This part fixes a 1 kW servo motor to its machine and holds the shaft's locating bearing. Distances run rearward from the mounting face; positions are (across, up) from the axis, seen from the rear.

- Machine: 100 mm square face; pilot 95 h7, 3 high; four M6 on a 115 circle at 45°, heads at the rear.
- Bearing: 62 × 16, from 6.5 to 22.5.
- Seal plate: 88.6 across, rear face at 2.75. It clamps the bearing and must not bottom. Three M4 at radius 39, at 30, 150 and 270°; O-ring 67 × 2 behind it.
- Stator frame: begins at 10; bore 89 H7, O-ring 86 × 1.5; M5 threads at (44, 28.5) and its quarter turns, screws from the front.
- 200 V coils: their front slopes from 27.2 at radius 33 to 25.7 at radius 38.4. Keep 2.6 clear.

The bearing brings 908 N radially and 326 N axially. Sealed to IP67, about 100 °C; 10,000 a year.

Ten thousand a year pays for a die, so this is an A380 casting, with 0.6 mm left on the flat faces that are turned.

The bearing seat is 61.975 mm, an N7 fit, and ends at a 2 mm lip with a 55 mm hole, which takes rearward thrust. The recess floor lies at 3 mm, so the seal plate stands 0.25 mm off it and clamps the bearing first.

A spigot of 88.98 mm, 7 long, centres the frame; 3.5 mm of land enters before the O-ring does. The M5 heads, 5 mm high, sink 5.3 mm and stay below the mounting face. The corners are cut back to ears 7 mm thick, which gives the M6 heads their seats.

Six ribs, 2.5 mm thick, tie the bearing hub to the spigot ring. The hub's rear edge is chamfered 1.5 mm, which keeps the 2.6 mm to the sloping coils.

The part in build123d (millimetres):

```python
"""Front flange."""

import math
from build123d import *

STOCK = 0.6  # on die-cast faces that are machined
DRAFT, CORE_DRAFT, SHALLOW_DRAFT = 1, 1.5, 3  # degrees
ROOT_R = 1  # inside corners of castings
LEAD_IN = 0.5  # chamfer of seats and spigots
TAP_DRILL = {2: 1.6, 3: 2.5, 4: 3.3, 5: 4.2, 8: 6.8}
CLEARANCE = {2: 2.2, 3: 3.4, 4: 4.5, 5: 5.3}
PITCH = {2: 0.4, 3: 0.5, 4: 0.7, 5: 0.8, 8: 1.25}
SIZE, OVER_CORNERS = 100, 130
HALF = SIZE / 2
FLANGE_T, EAR_T, NOTCH, NOTCH_R = 10, 7, 33.5, 5
FLANGE_CORNER = 3
FLANGE_EDGE, BOLT_EDGE = 0.3, 0.2  # chamfers on the mounting face: its rim and holes; the counterbores, close beside the pilot
PILOT_D, PILOT_H = 95, 3
MOUNT_CIRCLE, MOUNT_HOLE = 115, 7
BOLT_AT, BOLT_BORE, BOLT_SINK = (44, 28.5), 9, 5.3  # M5, four in a pinwheel
FRONT_BEARING, FRONT_BEARING_Z, FRONT_SEAT_FIT = (30, 62, 16), 6.5, 0.025  # 6206 C3 in an N7 seat
HUB_D, HUB_LIP, HUB_HOLE, HUB_EDGE, WEB_T = 69, 2, 55, 1.5, 4.5  # round the bearing
FLANGE_RIBS, FLANGE_RIB_T, FLANGE_RIB_TOP, FLANGE_BOSS_D = 6, 2.5, 14, 9
HOLLOW_R, HOLLOW_SPANS, HOLLOW_WALL, HOLLOW_FLOOR = 46.5, ((-31, -13), (13, 22)), 2.5, 3.5  # cored from the rear
SPIGOT_L, SPIGOT_WALL, SPIGOT_PLAY, GROOVE_AT = 7, 3.2, 0.02, 2  # a close slip fit into the frame's front end: 3.5 of land centre it before the O-ring enters
GROOVE_W = 2
GROOVE_DEPTH = 1.2
RECESS_D = 89
RECESS_FLOOR = 3
PLATE_SCREW_R = 39
PLATE_SCREW_ANGLES = (30, 150, 270)
PLATE_RING_D, PLATE_CORD, PLATE_GROOVE = 67, 2, (3, 1.35)  # the O-ring behind the plate, squeezed 15 to 30 % as the gap under the plate runs from 0.35 to 0.05
FRONT_BORE = 89
FRONT_SHOULDER = FRONT_BEARING_Z + FRONT_BEARING[2]
QUARTERS = (0, 90, 180, 270)
UP = (Align.CENTER, Align.CENTER, Align.MIN)


def lean(height, angle):
    return height * math.tan(math.radians(angle))


def polar(radius, angles):
    return [(radius * math.cos(math.radians(a)), radius * math.sin(math.radians(a))) for a in angles]


def spread(count, start=0):
    return [start + k * 360 / count for k in range(count)]


def pinwheel(x, y):
    return [(x, y), (-y, x), (-x, -y), (y, -x)]


BOLTS = pinwheel(*BOLT_AT)
MOUNT_HOLES = polar(MOUNT_CIRCLE / 2, spread(4, 45))
PLATE_SCREWS = polar(PLATE_SCREW_R, PLATE_SCREW_ANGLES)


def section(points):
    """Half a section through z, as (radius, z); a third number rounds that corner."""
    with BuildSketch(Plane.XZ) as half:
        Polygon(*[point[:2] for point in points], align=None)
        for r, z, radius in [point for point in points if len(point) == 3]:
            fillet(half.vertices().sort_by_distance((r, z))[0], radius)
    return half.sketch


def annulus(outside, bore, z=0):
    with BuildSketch(Plane.XY.offset(z)) as ring:
        Circle(outside / 2)
        Circle(bore / 2, mode=Mode.SUBTRACT)
    return ring.sketch


def patches(spans, z, radius, turns=(0,)):
    """Rounded rectangles (x0, x1, y0, y1) at height z, repeated at these angles."""
    faces = []
    for x0, x1, y0, y1 in spans:
        with BuildSketch(Plane.XY.offset(z)) as patch:
            with Locations(((x0 + x1) / 2, (y0 + y1) / 2)):
                RectangleRounded(abs(x1 - x0), abs(y1 - y0), radius)
        faces += [patch.sketch.face().rotate(Axis.Z, turn) for turn in turns]
    return faces


def facing_front(z):
    return Plane((0, 0, z), x_dir=(1, 0, 0), z_dir=(0, 0, -1))


def drill_depth(size, thread):
    return thread + 2 * PITCH[size]


def tapped(face, points, size, thread):
    """Blind tapped holes into a plane; points are as seen from the rear on a face that looks to the front."""
    flip = -1 if face.z_dir.Z < -0.5 else 1
    core, depth = TAP_DRILL[size] / 2, drill_depth(size, thread)
    hole = section([(0, 0), (size / 2, 0), (size / 2, -thread), (core, -thread), (core, -depth), (0, -depth - lean(core, 31))])
    cutter = Solid.revolve(hole.face(), 360, Axis.Z)
    with Locations(*[face.location * Pos(x, flip * y) for x, y in points]):
        add(cutter, mode=Mode.SUBTRACT)


def drilled(points, diameter, z0, z1):
    with Locations(*[(x, y, z0) for x, y in points]):
        Cylinder(diameter / 2, z1 - z0, align=UP, mode=Mode.SUBTRACT)


def cored(points, diameter, mouth, end, draft=DRAFT):
    """Cast holes that narrow from their mouth."""
    sizes = (diameter / 2, diameter / 2 - lean(abs(end - mouth), draft))
    with Locations(*[(x, y, min(mouth, end)) for x, y in points]):
        Cone(*(sizes if mouth < end else sizes[::-1]), abs(end - mouth), align=UP, mode=Mode.SUBTRACT)


def spigot(diameter, root, way):
    """The turned outline of a spigot with its O-ring groove, from its tip to its root."""
    r, tip = (diameter - SPIGOT_PLAY) / 2, root + way * SPIGOT_L
    bottom, near, far = diameter / 2 - GROOVE_DEPTH, root + way * (GROOVE_AT - GROOVE_W / 2), root + way * (GROOVE_AT + GROOVE_W / 2)
    return [(r - LEAD_IN, tip), (r, tip - way * LEAD_IN), (r, far), (bottom, far), (bottom, near), (r, near), (r, root)]


def flange_outline(z):
    with BuildSketch(Plane.XY.offset(z)) as square:
        Rectangle(SIZE, SIZE)
        Circle(OVER_CORNERS / 2, mode=Mode.INTERSECT)
        fillet(square.vertices(), FLANGE_CORNER)
    return square.sketch


def flange_blank():
    """The die casting, parted at the mounting face."""
    hub_end, web, bore = FRONT_SHOULDER + HUB_LIP, RECESS_FLOOR, FRONT_BEARING[1] / 2
    tip, inner, rear = FLANGE_T + SPIGOT_L + STOCK, FRONT_BORE / 2 - SPIGOT_WALL, web + WEB_T
    with BuildPart() as blank:
        extrude(flange_outline(-STOCK), amount=FLANGE_T + 2 * STOCK, taper=CORE_DRAFT)
        extrude(patches([(NOTCH, SIZE, NOTCH, SIZE)], FLANGE_T + STOCK, NOTCH_R, QUARTERS), amount=EAR_T - FLANGE_T - STOCK, taper=SHALLOW_DRAFT, mode=Mode.SUBTRACT)
        revolve(section([(0, -PILOT_H - STOCK), (PILOT_D / 2 + 0.4, -PILOT_H - STOCK), (PILOT_D / 2 + 0.7, -STOCK), (FRONT_BORE / 2 + 0.7, -STOCK),
                         (FRONT_BORE / 2 + 0.7, FLANGE_T + STOCK), (FRONT_BORE / 2 + 0.4, tip), (0, tip)]))
        Cylinder(inner - 1, hub_end, align=UP)
        revolve(section([(HUB_D / 2 - HUB_EDGE, hub_end), (HUB_D / 2, hub_end - HUB_EDGE), (HUB_D / 2 + lean(hub_end - rear, 2), rear, ROOT_R), (inner - lean(tip - rear, SHALLOW_DRAFT), rear, ROOT_R), (inner, tip), (inner, hub_end)]), mode=Mode.SUBTRACT)
        extrude(patches([(HUB_D / 2 - 2, inner + 1.5, -FLANGE_RIB_T / 2, FLANGE_RIB_T / 2)], rear, 0.8, spread(FLANGE_RIBS)), amount=FLANGE_RIB_TOP - rear, taper=2)
        with Locations(*[(x, y, rear) for x, y in PLATE_SCREWS]):
            Cone(FLANGE_BOSS_D / 2 + 0.3, FLANGE_BOSS_D / 2, FLANGE_RIB_TOP - rear, align=UP)
        revolve(section([(0, -PILOT_H - STOCK), (RECESS_D / 2 - 0.4, -PILOT_H - STOCK), (RECESS_D / 2 - 0.8, web - STOCK), (bore - 0.3, web - STOCK), (bore - 0.9, FRONT_SHOULDER - STOCK),
                         (HUB_HOLE / 2 + 0.2, FRONT_SHOULDER - STOCK), (HUB_HOLE / 2, hub_end), (0, hub_end)]), mode=Mode.SUBTRACT)
        with BuildSketch(Plane.XY.offset(FLANGE_T + STOCK)) as hollows:
            add(patches([(HALF / 2, HALF - HOLLOW_WALL, *span) for span in HOLLOW_SPANS], 0, 0.9, QUARTERS))
            Circle(HOLLOW_R, mode=Mode.SUBTRACT)
            fillet([v for v in hollows.vertices() if abs(math.hypot(v.X, v.Y) - HOLLOW_R) < 0.001], 0.9)
        extrude(amount=HOLLOW_FLOOR - FLANGE_T - STOCK, taper=SHALLOW_DRAFT, mode=Mode.SUBTRACT)
        cored(BOLTS, BOLT_BORE - STOCK, -STOCK, BOLT_SINK - STOCK, CORE_DRAFT)
        cored(BOLTS, CLEARANCE[5] - STOCK, BOLT_SINK - STOCK, FLANGE_T + STOCK, CORE_DRAFT)
        cored(MOUNT_HOLES, MOUNT_HOLE - STOCK, -STOCK, EAR_T, CORE_DRAFT)
    return blank.part


FLANGE_PILOT = [(PILOT_D / 2 - 0.31, -PILOT_H), (PILOT_D / 2 - 0.01, 0.3 - PILOT_H), (PILOT_D / 2 - 0.01, 0), (OVER_CORNERS / 2 + 1, 0)]
FRONT_SEAT_R = (FRONT_BEARING[1] - FRONT_SEAT_FIT) / 2
FLANGE_BORE = [(RECESS_D / 2 + 0.3, -PILOT_H), (RECESS_D / 2, 0.3 - PILOT_H), (RECESS_D / 2, RECESS_FLOOR), (FRONT_SEAT_R + LEAD_IN, RECESS_FLOOR),
               (FRONT_SEAT_R, RECESS_FLOOR + LEAD_IN), (FRONT_SEAT_R, FRONT_SHOULDER), (HUB_HOLE / 2 - 1, FRONT_SHOULDER)]
FLANGE_BACK = [(FRONT_BORE / 2 - SPIGOT_WALL - 1, FLANGE_T + SPIGOT_L), *spigot(FRONT_BORE, FLANGE_T, 1), (OVER_CORNERS / 2, FLANGE_T)]
PLATE_THREAD = 6.8

with BuildPart() as flange:
    add(flange_blank())
    revolve(section([(0, FRONT_SHOULDER), *FLANGE_BORE[::-1], *FLANGE_PILOT, (FLANGE_PILOT[-1][0], -2 * PILOT_H), (0, -2 * PILOT_H)]), mode=Mode.SUBTRACT)
    revolve(section([*FLANGE_BACK, (FLANGE_BACK[-1][0], 2 * FLANGE_T), (FLANGE_BACK[0][0], 2 * FLANGE_T)]), mode=Mode.SUBTRACT)
    mounting_face = flange.faces().filter_by(Plane.XY).filter_by_position(Axis.Z, -0.01, 0.01)[0]
    chamfer(mounting_face.outer_wire().edges(), FLANGE_EDGE)
    with Locations(*[Location((x, y, 0), (180, 0, 0)) for x, y in MOUNT_HOLES]):
        CounterSinkHole(MOUNT_HOLE / 2, MOUNT_HOLE / 2 + FLANGE_EDGE, counter_sink_angle=90)
    drilled(BOLTS, CLEARANCE[5], 0, FLANGE_T)
    with Locations(*[Location((x, y, 0), (180, 0, 0)) for x, y in BOLTS]):
        CounterSinkHole(BOLT_BORE / 2, BOLT_BORE / 2 + BOLT_EDGE, BOLT_SINK, counter_sink_angle=90)
    tapped(facing_front(RECESS_FLOOR), PLATE_SCREWS, 4, PLATE_THREAD)
    extrude(annulus(PLATE_RING_D + PLATE_CORD + PLATE_GROOVE[0], PLATE_RING_D + PLATE_CORD - PLATE_GROOVE[0], RECESS_FLOOR), amount=PLATE_GROOVE[1], mode=Mode.SUBTRACT)

result = flange.part
```
